Inside the top cover of a flying camera carrier, four battery packs stand round a central rack; this is one of its two sides, 20 a year. Take the deck's centre and top face as datum. The deck has M4 threads 58 mm out, at 0 and ±104 mm along. A shelf lies 175 mm up and is screwed down with M4 screws 33 mm out, at ±100 mm. Each side carries two battery plates, 16 mm deep, centred at ±54 mm along and 93 mm up, with M3 screws at ±30 and ±52 mm and leads leaving 40 mm below centre. The packs are 100 x 160 x 55 mm, lift upward, and must stay within 165 mm of the centre. Pack and plate weigh 1.3 kg. Behind them go circuit boards on pressed M3 standoffs, at ±7 and ±97 mm along, 81 and 143 mm up.

Packs outside, boards inside: a single upright sheet can carry both. I fold it to a Z from 2 mm 5052-H32, with a 20 mm foot turned outward to the deck and a 20 mm lip turned inward under the shelf. The shelf then ties both sides into a stiff box.

The web's inner face is 45 mm from the centre, which leaves 90 mm between the sides for boards and plugs. The packs' outer corners come to 157 mm, inside the limit.

Two packs and their plates weigh 26 N, about 39 mm off the web: 1.0 N m on a section 220 mm long, or 7 MPa.

The foot is screwed down before the packs go on; they hang 13 mm above the deck and clear its screw heads. Pressed nuts in the lip take the shelf's screws. Two 12 mm holes pass the leads. On sharp edges a live battery lead that shakes in flight can chafe through, so both edges of each hole have a 0.5 mm radius. The leads also need an insulating sleeve where they pass; the battery plate lies flat over the hole and leaves no room for a grommet's outer lip. I ask the wiring's designer for heat-shrink sleeve round each pair of leads, from the plate's back to 25 mm inward. With a 1 mm wall it makes two 3 mm leads 8 mm wide, which pass the hole freely. All holes are symmetrical along the length, so one part, turned round, makes both sides. Bends have a 2 mm inner radius.

The model, in CadQuery:

```python
"""Rack side. A Z of sheet: the web's inner face is x = 0, the foot points out and the lip in."""

import cadquery as cq
from cadquery.selectors import NearestToPointSelector as Near

RACK_L, RACK_H, RACK_HALF, RACK_T, RACK_FOOT, RACK_LIP, RACK_BEND = 220, 175, 45, 2, 20, 20, 2
RACK_FEET = (-104, 0, 104)
RACK_FOOT_AT = 58
SHELF_SCREW = (33, 100)
PACK_Y = 54
PACK_Z = 93
LEAD_DROP = 40
LEAD_HOLE = 12
LEAD_EDGE = 0.5  # radius on both edges of a lead hole, against chafing
MOUNT_SCREWS = [(a, b) for a in (-30, 30) for b in (-52, 52)]
BOARD_Y = 52
BOARD_Z = 112
SERVO_HOLES = [(a, b) for a in (-45, 45) for b in (-31, 31)]
CONTROL_HOLES = [(s * BOARD_Y + a, b) for s in (-1, 1) for a, b in SERVO_HOLES]
CLEAR = {3: 3.4, 4: 4.5, 5: 5.5}
STANDOFF_HOLE = 4.2
CLINCH_HOLE = 5.4
BOTH = (-1, 1)

side = (
    cq.Workplane("XZ")
    .polyline([(RACK_FOOT, 0), (RACK_FOOT, RACK_T), (RACK_T, RACK_T), (RACK_T, RACK_H), (-RACK_LIP, RACK_H), (-RACK_LIP, RACK_H - RACK_T), (0, RACK_H - RACK_T), (0, 0)])
    .close()
    .extrude(RACK_L / 2, both=True)
)
for corners, r in ((((RACK_T, RACK_T), (0, RACK_H - RACK_T)), RACK_BEND), (((0, 0), (RACK_T, RACK_H)), RACK_BEND + RACK_T)):
    (x1, z1), (x2, z2) = corners
    side = side.edges(Near((x1, 0, z1)) + Near((x2, 0, z2))).fillet(r)

foot = cq.Workplane("XY", origin=(0, 0, RACK_T))
lip = cq.Workplane("XY", origin=(0, 0, RACK_H))
web = cq.Workplane("YZ", origin=(RACK_T, 0, 0))

side = (
    side.copyWorkplane(foot)
    .pushPoints([(RACK_FOOT_AT - RACK_HALF, y) for y in RACK_FEET])
    .hole(CLEAR[4], RACK_T)
    .copyWorkplane(lip)
    .pushPoints([(SHELF_SCREW[0] - RACK_HALF, s * SHELF_SCREW[1]) for s in BOTH])
    .hole(CLINCH_HOLE, RACK_T)
    .copyWorkplane(web)
    .pushPoints([(s * PACK_Y + a, PACK_Z + b) for s in BOTH for a, b in MOUNT_SCREWS])
    .hole(CLEAR[3], RACK_T)
    .copyWorkplane(web)
    .pushPoints([(a, BOARD_Z + b) for a, b in CONTROL_HOLES])
    .hole(STANDOFF_HOLE, RACK_T)
    .copyWorkplane(web)
    .pushPoints([(s * PACK_Y, PACK_Z - LEAD_DROP) for s in BOTH])
    .hole(LEAD_HOLE, RACK_T)  # battery leads
    .edges("%CIRCLE")
    .filter(lambda e: abs(e.radius() - LEAD_HOLE / 2) < 0.01)
    .fillet(LEAD_EDGE)
)

result = side
```
